You are designing a sloping roof panel for the front corners of a drone's cage. Each drone has a left and a right one, 600 a year in all; one part turned over should do for both.

Datum: the cage's centre, x outward, y forward. The panel lies in a plane 95 mm high at (176, 0), which falls 13° toward the side and 15° toward the front. It meets the side wall in a fold at x 176 and the front wall in a fold at y 153. Clips sit on the side fold at y 8 and 108, and on the front fold at x 123 and 102. They take a 2 mm sheet ending 4 mm from the fold, with a 2.5 mm cable tie passing through it 7 to 8.5 mm from the fold.

Camera and LiDAR look up through the middle: stay outside the line (95,153), (97,62), (166,2). The outer corner is cut from (176,113) to (127,153). Bumping a ceiling can put 10 N on the clip at y 8.

A flat sheet with four clips needs no forming, so it is routed from 2 mm phenolic laminate, the thickness that the clips take. Nothing on it has a top or bottom face, and turning it over gives the other hand.

The sensors' view sets the inner edge, which runs from (97,153) by (99,64) to (168,4). What is left is an angled frame. Along both folds the rim is 6 mm wide, because each tie slot sits 3 mm in from the edge and needs material behind it. The other edges carry no clips and are 4 to 4.5 mm.

An open frame of that shape would lozenge when a corner is pushed. One 3 mm brace from the inner knee to the outer corner splits it into two windows and stiffens it. Window corners have 2.4 mm radii, kinder to a brittle laminate than sharp ones. The ceiling's 10 N enters beside the side rim, through the clip, and hardly bends the frame.

The model, in CadQuery:

```python
"""Front roof facet, drawn flat. The origin is the side fold's point at (176, 0), 95 above the cage's centre; x runs forward along that fold, y inward up the roof, and z = 0 is the middle of the sheet."""

import math
import cadquery as cq

SIDE_X, END_Y = 176, 153         # middle planes of the side and end panels
APEX = 95                        # height of the fold at a side panel's peak
SLOPE_X, SLOPE_Y = 13, 15        # fall of the roof toward the sides and the ends
SIDE_REACH, END_REACH = 113, 127  # the outer corner is cut from this y on the side fold to this x on the front fold
PANEL = 2                        # laminate thickness
FOLD_GAP = 4                     # a panel's edge stands this far from the fold
RIM = 6
EDGE_BAR = 4
BRACE = 3
ROUTED = 1.2                     # corner radius of routed outlines
SIDE_CLIPS = (8, 108)            # y of the clips on a side fold
CORNER_CLIP = 123
BROW_CLIP = 102
BROW_X = 97
ROOF_NOSE = (99, 64)
FACET_TIP = (168, 4)
TIE_SPAN = 3
TIE_SLOT = (4.2, 1.5)
TAN_X, TAN_Y = math.tan(math.radians(SLOPE_X)), math.tan(math.radians(SLOPE_Y))


def inset(points, gaps):
    """A counter-clockwise polygon with each edge moved inward by its gap; an edge whose gap is None is dropped."""
    lines = []
    for a, b, gap in zip(points, [*points[1:], points[0]], gaps):
        if gap is not None:
            way = (cq.Vector(b) - cq.Vector(a)).normalized()
            lines.append((cq.Vector(a) + cq.Vector(-way.y, way.x) * gap, way))
    meets = [p + u * ((q - p).cross(v).z / u.cross(v).z) for (p, u), (q, v) in zip([lines[-1], *lines], lines)]
    return [(m.x, m.y) for m in meets]


def sheet(points):
    """A polygon as thick as the panel."""
    return cq.Workplane("XY", origin=(0, 0, -PANEL / 2)).polyline(points).close().extrude(PANEL)


def along(start, a, b):
    """A workplane on the sheet's underside at start, with x running from a toward b."""
    way = (b[0] - a[0], b[1] - a[1], 0)
    return cq.Workplane(cq.Plane(origin=(*start, -PANEL / 2), xDir=way, normal=(0, 0, 1)))


def bar(a, b, width):
    """A round-ended bar between two points."""
    middle = ((a[0] + b[0]) / 2, (a[1] + b[1]) / 2)
    return along(middle, a, b).slot2D(math.dist(a, b) + width, width).extrude(PANEL)


def roof(x, y):
    return cq.Vector(x, y, APEX + (SIDE_X - x) * TAN_X - y * TAN_Y)


ROOF_PLANE = cq.Plane(origin=roof(SIDE_X, 0), xDir=(0, 1, -TAN_Y), normal=(TAN_X, TAN_Y, 1))


def flat(x, y):
    """A point of the roof, in the flat of its facet."""
    point = ROOF_PLANE.toLocalCoords(roof(x, y))
    return point.x, point.y


inner_edge = [(BROW_X, END_Y), ROOF_NOSE]
rims = [EDGE_BAR + 0.5, EDGE_BAR]
brace_start = (ROOF_NOSE[0] + 3, ROOF_NOSE[1] + 2)
radius = 2 * ROUTED

fold = [flat(*p) for p in [(SIDE_X, FACET_TIP[1]), (SIDE_X, SIDE_REACH), (END_REACH, END_Y), *inner_edge, FACET_TIP]]
opening = inset(fold, [FOLD_GAP + RIM, EDGE_BAR, FOLD_GAP + RIM, *rims, None])

# The windows that the brace leaves of the opening
windows = (
    sheet(opening)
    .cut(bar(flat(*brace_start), opening[1], BRACE))
    .edges("|Z")
    .fillet(radius)
)

panel = (
    sheet(inset(fold, [FOLD_GAP, 0, FOLD_GAP, 0, 0, 0]))
    .edges("|Z")
    .fillet(ROUTED)
    .cut(windows)
)

# Where the ties of the clips pass through the panel
seats = [(flat(SIDE_X, y), fold[0], fold[1]) for y in SIDE_CLIPS]
seats += [(flat(x, END_Y), fold[2], fold[3]) for x in (CORNER_CLIP, BROW_CLIP)]
for seat, a, b in seats:
    slot = (
        along(seat, a, b)
        .center(0, FOLD_GAP + TIE_SPAN + TIE_SLOT[1] / 2)
        .slot2D(*TIE_SLOT)
        .extrude(PANEL)
    )
    panel = panel.cut(slot)

result = panel
```
